Please design the piece that closes the top of a pedestal post and takes the screws of the robot's top plate. The post is square tube, 200 mm outside, wall 8, corner radius 16. The cap is welded to its rim, and two beams 160 mm wide are welded against two adjacent edges of the cap. On top lies a 2 mm shim, then the top plate, held by four M16 screws at ±60 mm from the post's axis; they reach 28 mm below the cap's upper face. Nobody can get a nut inside the tube. In a hard stop the four screws together pull with 60 kN. The welded frame is too big for our machining tables. Yearly number: 1,600.

With no access from below, the threads must be in the cap itself. The screws reach 28 mm down, so a 30 mm plate of S235 gives them full engagement and welds well to the post.

The outline repeats the tube, 200 mm square with 16 mm corners, so the cap ends flush and the beams meet one flat face. It is cut from plate with no holes. The four M16 threads go right through and are tapped after welding, from one jig over all four posts. Tapped earlier, they would move with the frame's warp, and the top plate would not go on.

For strength, two screws pull with 30 kN at 32 mm from the tube's inner wall. On a strip 184 wide and 30 thick that is about 35 MPa. The threads are masked when the frame is painted.

CAD program (build123d, mm):

```python
"""Post cap."""

import math
from dataclasses import dataclass
from build123d import *

PITCH = {3: 0.5, 4: 0.7, 5: 0.8, 6: 1, 8: 1.25, 10: 1.5, 12: 1.75, 16: 2, 20: 2.5, 24: 3}
TAP_DRILL = {3: 2.5, 4: 3.3, 5: 4.2, 6: 5, 8: 6.8, 10: 8.5, 12: 10.2, 16: 14, 20: 17.5, 24: 21}
CLEARANCE = {3: 3.4, 4: 4.5, 5: 5.5, 6: 6.6, 8: 9, 10: 11, 12: 13.5, 16: 17.5, 20: 22, 24: 25}
POINT = 0.3  # length of a drill's point, in diameters
UP = (0, 0, 1)


def corners(x, y):
    return [(x, y), (-x, y), (-x, -y), (x, -y)]


@dataclass(eq=False)
class Drilling:
    """A hole that goes down from its place; tap is its thread, and thread how deep that runs."""
    at: Location
    d: float
    depth: float
    tap: int = 0
    thread: float = 0
    reamed: bool = False
    pitch: float = 0


def tapped(at, d, thread, depth=None):
    return Drilling(at, TAP_DRILL[d], depth or thread + math.ceil(3 * PITCH[d]), d, thread)


@dataclass(eq=False)
class Bolts:
    """A pattern of screws. Their joint face is z = 0; the heads bear at z = grip."""
    points: list
    d: int
    length: int
    grip: float

    def heads(self, face):
        return [face * Pos(x, y, self.grip) for x, y in self.points]

    def clear(self, face):
        return [Drilling(at, CLEARANCE[self.d], self.grip + 1) for at in self.heads(face)]

    def tapped(self, face, through=0):
        thread = through + math.ceil(2 * PITCH[self.d]) if through else self.length - self.grip + math.ceil(2 * PITCH[self.d])
        return [tapped(face * Pos(x, y), self.d, thread) for x, y in self.points]


def outline(points):
    """A sketch through (x, y) or (x, y, corner radius); a sketch stays as it is."""
    if isinstance(points, Sketch):
        return points
    with BuildSketch() as sketch:
        Polygon(*[p[:2] for p in points], align=None)
        for p in points:
            if len(p) > 2:
                fillet(sketch.vertices().sort_by_distance((*p[:2], 0))[0], p[2])
    return sketch.sketch


def turned(profile, at=Location()):
    """A body of revolution about Z, through (r, z) or (r, z, corner radius)."""
    with BuildPart() as solid:
        revolve(Plane.XZ * outline(profile), Axis.Z)
    return at * solid.part


def oblong(length, width, radius=0, x=0, y=0):
    return [(x + u, y + v, radius)[:3 if radius else 2] for u, v in corners(length / 2, width / 2)]


def drill(holes):
    """Cuts these holes in the part that is being built."""
    tools = []
    for hole in holes:
        mouth = [(hole.tap / 2, 0), (hole.tap / 2, -hole.thread), (hole.d / 2, -hole.thread)] if hole.tap else [(hole.d / 2, 0)]
        tools.append(turned([(0, 0), *mouth, (hole.d / 2, -hole.depth), (0, -hole.depth - POINT * hole.d)], hole.at))
    add(tools, mode=Mode.SUBTRACT)


def blank(points, holes=(), windows=()):
    """A flat piece's sketch: its outline, round holes (diameter, centres) and windows."""
    with BuildSketch() as sketch:
        add(outline(points))
        for d, centres in holes:
            with Locations(centres):
                Circle(d / 2, mode=Mode.SUBTRACT)
        for window in windows:
            add(outline(window), mode=Mode.SUBTRACT)
    return sketch.sketch


POST_W = 200
TUBE_R = 16
POST_CAP_T = 30
POST_BOLTS = Bolts(corners(60, 60), 16, 50, 20)
POST_CAP_HOLES = POST_BOLTS.tapped(Pos(0, 0, POST_CAP_T), POST_CAP_T)


def post_cap_blank():
    return blank(oblong(POST_W, POST_W, TUBE_R))


sketch = post_cap_blank()
thickness = POST_CAP_T
holes = POST_CAP_HOLES

with BuildPart() as piece:
    extrude(sketch, thickness, dir=UP)
    if holes:
        drill(holes)

result = piece.part
```
